The belt of a small conveyor deck runs round a roller that turns freely on two ball bearings. Design the axle inside it, which stands still and is moved to tension the belt. Distances are from the belt's middle, along the axle.

- Bearings: 12 x 28 x 8 mm, deep-groove, held in the roller with their inward faces at ±203. The axle should have about 0.3 mm of end play between them.
- It is threaded in endwise through 23 mm openings in the roller's ends.
- Side plates at ±214 to ±218 guide it in level slots 12.2 mm high.
- One M5 screw at each end, at ±224, pulls it square to its length, along the slot.
- The belt pulls with 500 N in all. The bearings tolerate about 10 minutes of arc of tilt.
- Covers leave room to ±237.
- 800 a year.

Tilt at the bearings matters more than strength. Each end takes 250 N at its bearing and gives it to the screw 17 mm further out, so 4.3 N m bends the whole length between. A plain 12 mm axle would tilt by about 14 minutes of arc, too much for the bearings. An 18 mm body brings that to about 3 minutes and still passes the 23 mm openings.

I start from 18 mm bright bar, leave the body as drawn and turn only the ends, close to the collet. Free-cutting steel is enough: the 12 mm journals see 25 MPa.

The journals are 11.98 mm, so they slide into bearings and slots. Their shoulders lie at ±202.85, which gives the 0.3 mm of end play. Beside them the bar is reduced to 15 mm, so that it touches only the inner rings. The axle ends at ±230. An M5 thread goes right through each journal at ±224, where the tensioning screw pulls directly.

The part in CadQuery (millimetres):

```python
"""Idler axle."""

import cadquery as cq

BEARING_BORE = 12
BEARING_WIDTH = 8
PLATE_Y = 214
TENSION_Z = 10
TUBE_HALF = 208
PLUG_FLANGE = 3
AXLE_D = 18
AXLE_BODY = 200
AXLE_HALF = 230
END_FLOAT = 0.3


def turned(*profile):
    """A body of revolution about z from (diameter, z) corners."""
    return (
        cq.Workplane("XZ")
        .polyline([(d / 2, z) for d, z in profile])
        .close()
        .revolve(360, (0, 0, 0), (0, 1, 0))
    )


def idler_axle_blank():
    shoulder, d = TUBE_HALF + PLUG_FLANGE - BEARING_WIDTH - END_FLOAT / 2, BEARING_BORE - 0.02
    half = [(AXLE_D, AXLE_BODY), (15, AXLE_BODY + 1.5), (15, shoulder), (d, shoulder), (d, AXLE_HALF - 0.5), (d - 1, AXLE_HALF), (0, AXLE_HALF)]
    return turned(*[(d, -z) for d, z in half[::-1]], *half)


result = (
    idler_axle_blank()
    .copyWorkplane(cq.Workplane("YZ", origin=(BEARING_BORE / 2, 0, 0)))
    .pushPoints([(0, side * (PLATE_Y + TENSION_Z)) for side in (1, -1)])
    .hole(5, BEARING_BORE)
)
```
